This piece ends a drone's folding arm at its hinge. Datum: the hinge pin's axis where it crosses the arm's axis; x runs outward, z along the pin, +y is the side the arm folds to.

- Arm: carbon tube, 40 mm outside, 36 mm inside, starting at x = 15.
- Pin: 8 mm, in two bushes of 10 mm outside diameter, centred at z = ±20.8.
- Socket: a half-round seat of 48.1 mm bore, from x = 10.5 to 36.
- Lock collar: M58 × 3 thread, working between x = 38 and 52; an O-ring 44 × 2.5 seals it at x = 58.7.
- Lock tab: on the +y side, held by an M3 screw at x = 10.4. It needs a solid stop beside it at x = 24.6, z = 4.6 when a hand puts 10 N m on the collar.
- Cables, up to 6.3 mm thick, and on the rear arms an 8 mm hose pass the pin on the +y side with the arm folded. A rubber guard, 1.5 mm thick and glued to the sleeve, keeps them off its edge.

The rotor lifts 245 N at x = 606. Wet, dusty service; 8,000 a year.

Nearly every interface is round and shares the arm's axis, so I turn the sleeve from thick 6061-T6 tube and paint it. All bores and holes, the thread, the O-ring groove and the 48 mm outside from the tail to the thread are masked: the socket leaves only about 0.1 mm of play, which a coat of 0.05 mm a side would use up, and the glue must grip bare metal.

The outside is 48 mm, to fit the socket, with the M58 × 3 thread standing proud. The tube enters a 40.2 mm bore as far as a shoulder at x = 15 and is bonded over 51 mm. About 140 N m over that length gives a peak pressure near 8 MPa in the glue.

The O-ring groove is the thin place outside the thread: 44.6 mm over a 40.2 mm bore. Bending there is 245 N × 0.547 m = 134 N m, or 45 MPa even without the tube's help.

A 10 mm hole is reamed straight through for both bushes. A 5 mm reamed hole at x = 24.6 goes through the sleeve's wall and meets one in the tube. Its dowel fixes the tube's angle, backs up the glue and is the tab's stop. A 27 mm round notch, milled in the +y side at the tail, lets the cables and the hose pass. The rubber guard lines it and leaves 24 mm.

The part in build123d (millimetres):

```python
"""Arm sleeve."""

from collections import namedtuple
from build123d import *

X, Y, Z = Vector(1, 0, 0), Vector(0, 1, 0), Vector(0, 0, 1)
DRAFT = 1  # degrees, on mouldings and die castings
CORE_D = {3: 2.5, 4: 3.3, 5: 4.2, 6: 5.0, 8: 6.8, 10: 8.5}  # tap drills
Hole = namedtuple("Hole", "at along d depth tap thread reamed sink", defaults=(0, 0, False, 0))


def tapped(at, along, size, thread, beyond=4):
    return Hole(at, along, CORE_D[size], thread + beyond, size, thread)


def way(at, axis):
    """The place of a part whose own z points along the axis."""
    return Plane(origin=at, z_dir=axis).location


TUBE_BORE = 36
TUBE_START = 15
BUSH_D = 10
SLEEVE_D, SLEEVE_TAIL, SLEEVE_END, SLEEVE_SEAT_D = 48, -10, 66, 40.2
SLEEVE_NOTCH = (-8, 27)
THREAD_D = 58
THREAD_X = (38, 52)
RING_X = 58.7
RING_GROOVE = (44.6, 3.3)
TAB_SCREW_X = 10.4
TOOTH_HALF = 2
TUBE_PIN = (5, 14)
TUBE_PIN_X = 24.6
TUBE_PIN_Z = TOOTH_HALF + 0.1 + TUBE_PIN[0] / 2
SLEEVE_HOLES = [Hole((0, 0, SLEEVE_D / 2), -Z, BUSH_D, SLEEVE_D + 1, reamed=True), tapped((TAB_SCREW_X, SLEEVE_D / 2, 0), -Y, 3, 7.5, 1.5),
                Hole((TUBE_PIN_X, SLEEVE_D / 2, TUBE_PIN_Z), -Y, TUBE_PIN[0], 9, reamed=True)]
CUT = Mode.SUBTRACT
ACROSS = {"x": Plane.YZ, "y": Plane.XZ, "z": Plane.XY}


def poly(points, r=0):
    with BuildSketch() as sketch:
        Polygon(*points, align=None)
        if r:
            fillet(sketch.vertices(), r)
    return sketch.sketch


def dots(d, spots=((0, 0),)):
    with BuildSketch() as sketch:
        with Locations(*spots):
            Circle(d / 2)
    return sketch.sketch


def draw(sketch, axis, start, *ends, taper=DRAFT, mode=Mode.ADD, at=(Location(),)):
    """Extrudes a sketch along x, y or z from start to each end, narrowing by the draft; at: the places of a pattern."""
    plane, sign = ACROSS[axis], -1 if axis == "y" else 1
    lumps = []
    for face in sketch.faces():
        halves = [Solid.extrude_taper(face, Z * abs(end - start), taper) if taper else Solid.extrude(face, Z * abs(end - start)) for end in ends]
        halves = [half if half.center().Z * sign * (end - start) > 0 else half.mirror(Plane.XY) for half, end in zip(halves, ends)]
        lump = halves[0].fuse(*halves[1:]) if len(halves) > 1 else halves[0]
        lumps += [place * plane.offset(sign * start).location * lump for place in at]
    add(lumps, mode=mode)


def spin(profile, axis=Z, at=(0, 0, 0), mode=Mode.ADD):
    """Revolves a profile of (radius, height) about an axis."""
    place = way(at, axis)
    revolve(place * Plane.XZ.location * poly(profile), Axis(at, axis), mode=mode)


def tube(outside, inside, z0, z1, axis=Z, at=(0, 0, 0), mode=Mode.ADD):
    spin([(inside / 2, z0), (outside / 2, z0), (outside / 2, z1), (inside / 2, z1)], axis, at, mode)


def drill(holes):
    """Cuts holes; threads are plain at their major diameter, and blind holes end in the drill's point."""
    cutters = []
    for hole in holes:
        r = hole.d / 2
        mouth = [(hole.tap / 2, -0.5), (hole.tap / 2, hole.thread), (r, hole.thread)] if hole.tap else [(r, -0.5)]
        if hole.sink:
            mouth = [(hole.sink / 2 + 0.5, -0.5), (r, hole.sink / 2 - r)]
        profile = poly([(0, -0.5), *mouth, (r, hole.depth), (0, hole.depth + 0.3 * hole.d)])
        cutters.append(way(hole.at, hole.along) * Solid.revolve((Plane.XZ * profile).face(), 360, Axis.Z))
    add(cutters, mode=CUT)


r, ring_r, (x0, x1) = SLEEVE_D / 2, THREAD_D / 2, THREAD_X
with BuildPart() as sleeve:
    spin([(TUBE_BORE / 2, SLEEVE_TAIL), (r - 1, SLEEVE_TAIL), (r, SLEEVE_TAIL + 1), (r, x0), (ring_r, x0), (ring_r, x1 - 2), (ring_r - 2, x1), (r, x1),
          (r, SLEEVE_END - 1), (r - 1, SLEEVE_END), (SLEEVE_SEAT_D / 2 + 0.5, SLEEVE_END), (SLEEVE_SEAT_D / 2, SLEEVE_END - 0.5),
          (SLEEVE_SEAT_D / 2, TUBE_START), (TUBE_BORE / 2, TUBE_START)], X)
    tube(SLEEVE_D + 1, RING_GROOVE[0], RING_X - RING_GROOVE[1] / 2, RING_X + RING_GROOVE[1] / 2, X, mode=CUT)
    draw(dots(SLEEVE_NOTCH[1], [(SLEEVE_NOTCH[0], 0)]), "y", 0, r + 1, taper=0, mode=CUT)
    drill(SLEEVE_HOLES)

result = sleeve.part
```
